- Holds up the thin plastic shell of a seabed float above its top plate. Five posts share the job.
- From the plate's top face to the underside of the shell's deck is 44.25 mm.
- From below, an M10 bolt reaches 20 mm into the post.
- At one of the five places an M10 eye bolt also comes down through the shell, and reaches 13 mm into the post. It holds the shell's tail, and is rated for 230 kg.
- All five should be interchangeable.
- Wet for up to a year, at 6,000 m.
- Yearly need: 150.

Two bolts meet in one post: 20 mm from below and 13 mm from above, 33 mm in all. The post is 44.25 mm long, so 11 mm stays free between their tips, and a single M10 thread can run right through. That is simpler than two blind ones, and makes all five posts alike and free of a right way up.

The diameter comes from the shell. A 25 mm face carries its thin deck on a broad ring, and leaves 7.5 mm of wall round the thread. The eye's full 2,260 N pulls on a section of 412 mm² round the thread, which is only 5.5 MPa.

I saw the posts from grade 2 titanium bar, which doesn't pit under the shell or on the plate, face them to length, chamfer them by 0.5 mm and tap them.

The part in FreeCAD (millimetres):

```python
"""Deck post."""

import FreeCAD as App
import Part
from FreeCAD import Vector

O_WALL = 3.75
O_DECK = 624
ANCHOR_THICK = 20
BASE_THICK = 25
PLATE_THICK = 20
FRAME_GAP = 290
LEG_GAP = 201
DECK_POST_D = 25
BASE_TOP = ANCHOR_THICK + BASE_THICK
O_CRADLE_Z = BASE_TOP + LEG_GAP
O_TOP_Z = O_CRADLE_Z + PLATE_THICK + FRAME_GAP
DECK_POST_LENGTH = O_DECK - O_WALL - O_TOP_Z - PLATE_THICK


def ends(part):
    return [e for e in part.Edges if isinstance(e.Curve, Part.Circle)]


post = Part.makeCylinder(DECK_POST_D / 2, DECK_POST_LENGTH)
post = post.makeChamfer(0.5, ends(post))
post = post.cut(Part.makeCylinder(10 / 2, DECK_POST_LENGTH + 2, Vector(0, 0, -1)))  # M10

result = post
Part.show(result)
```
